Up to eight leads, the thickest 1.6 mm, rise through a 16 mm hole in a motor's cast shield into a connector that is turned by hand, so they twist and rub there. This part protects them from the metal; there are two in a motor, 20,000 a year. From the shield's outer face the hole has a recess 18.5 across and 1 deep, over which the connector's gasket is screwed down; the hole's inner edge lies from 9 to 18 mm down, as it breaks into a round room, the leads fill a circle of 11.5, and the nearest ones cross 17.5 down and need 3 mm to bend upward.

Silicone is soft enough not to chafe a lead and doesn't mind the motor's heat. The bush is a sleeve with a flange 18.4 across and 1 thick, which fills the recess; the gasket above then holds it with no glue or clip.

A wall of 1.1 leaves a bore of 13.8 at the flange and 13.5 at the lip, so the bundle has 1 mm of room all round to twist in. The outside narrows slightly toward the inner end, which helps it go in and lets it leave a plain two-part mould.

The length is 14.5: leads crossing 17.5 down with a 3 mm bend allow no more. That covers the edge where it lies shallow, with a rounded soft lip standing past the metal. On the deep side a third of the hole's edge stays bare, some 3 mm below the lip. The lip holds the leads little more than 1 mm off the wall, so a lead that leans out by about 20 degrees rubs on that edge, and the bush doesn't protect it there. The shield's designer is therefore asked to round the hole's inner edge to a radius of 0.5 mm, with a cutter that goes in through the hole. Such a lead still touches metal, but a smooth round and not a sharp corner.

The model, in CadQuery:

```python
"""Lead bush. Its flange's outer face lies on z = 0, under the connector's gasket, and z runs down into the hole; the leads bend round its soft lip"""

import cadquery as cq

WIRE_HOLE = 16
BUSH_L, BUSH_WALL, BUSH_FLANGE = 14.5, 1.2, (18.5, 1)  # lines the hole, and stands out past its edge where that lies shallow

r, bore, flange = WIRE_HOLE / 2, WIRE_HOLE / 2 - BUSH_WALL, BUSH_FLANGE[0] / 2 - 0.05
bush = (
    cq.Workplane("XZ")
    .polyline([(bore + 0.1, 0), (flange, 0), (flange, BUSH_FLANGE[1]), (r, BUSH_FLANGE[1]), (r - 0.15, BUSH_L), (bore - 0.05, BUSH_L)])
    .close()
    .revolve(360, (0, 0, 0), (0, 1, 0))
)
bush = bush.faces(">Z").edges(cq.selectors.RadiusNthSelector(-1)).fillet(0.4)
bush = bush.faces(">Z").edges(cq.selectors.RadiusNthSelector(0)).fillet(0.5)

result = bush
```
